Design the cam that a key lock turns to block a sliding latch. One goes into each server cover, 30,000 a year, used indoors.

Everything is measured from the lock's axis. The lock's tail is 6 mm in diameter and 1.3 mm long, with one flat 2.3 mm from the axis. An M3 screw with a 9 mm washer clamps the cam on it. The latch's flat heel, 11 mm wide, rests 12.5 mm from the axis and moves straight toward it, to 8.5 mm, when opened. Two pegs on the latch, 3 mm in diameter, move with it, level with the cam and centred 9.05 mm to each side of the axis. Along the travel, their tips rest 11.8 mm from the axis and come to 7.8 mm. Locked, the cam must stop the heel within 0.5 mm; a quarter turn back, it must leave the full travel free. The flat faces away from the latch when locked. Ribs nearby leave a circle of 12.65 mm radius to swing in.

A thumb may push the locked latch with 50 N, and that must not turn the cam.

The push must not become a turning moment, so the tip of the arm is an arc about the lock's axis. Wherever the flat heel touches it, the force points through the axis. The arc's radius is 12.25 mm: 0.25 mm short of the resting heel and 0.4 mm inside the ribs.

The arm is 7 mm wide and the hub 11 mm across. Turned aside, the hub reaches only 5.5 mm toward the latch and the arm 3.5 mm. The heel needs everything beyond 8.5 mm free, and the pegs, which pass beside the hub, everything beyond 7.8 mm.

It is flat DC01 steel, 1.5 mm thick, pierced and blanked in one stroke, tumbled and zinc plated. The thickness exceeds the 1.3 mm tail, so the washer clamps the cam and not the tail. The flatted hole has 0.2 mm of play on the diameter, and at least 2.4 mm of metal remains round it.

The model, in CadQuery:

```python
"""Cam. It blocks the slider when locked. Its tip is an arc about the spindle, so that a forced slider can't turn it"""

import cadquery as cq

HEEL_X = 17
LOCK_X = 29.5
TAIL_D = 6
TAIL_FLAT = 2.3
CAM_T = 1.5
CAM_HUB = 11
CAM_ARM = 7
CAM_CORNER = 1
CAM_PLAY = 0.2
CAM_GAP = 0.25
CAM_R = LOCK_X - HEEL_X - CAM_GAP

hole = (
    cq.Workplane("XY")
    .circle((TAIL_D + CAM_PLAY) / 2)
    .extrude(CAM_T)
    .intersect(
        cq.Workplane("XY")
        .center(0, TAIL_FLAT + CAM_PLAY / 2 - CAM_HUB / 2)
        .rect(CAM_HUB, CAM_HUB)
        .extrude(CAM_T)
    )
)

cam = (
    cq.Workplane("XY")
    .center(0, -(CAM_R + 1) / 2)
    .rect(CAM_ARM, CAM_R + 1)
    .extrude(CAM_T)
    .intersect(cq.Workplane("XY").circle(CAM_R).extrude(CAM_T))
    .union(cq.Workplane("XY").circle(CAM_HUB / 2).extrude(CAM_T))
    .edges("|Z")
    .filter(lambda e: e.Center().y < -1)
    .fillet(CAM_CORNER)
    .cut(hole)
)

result = cam
```
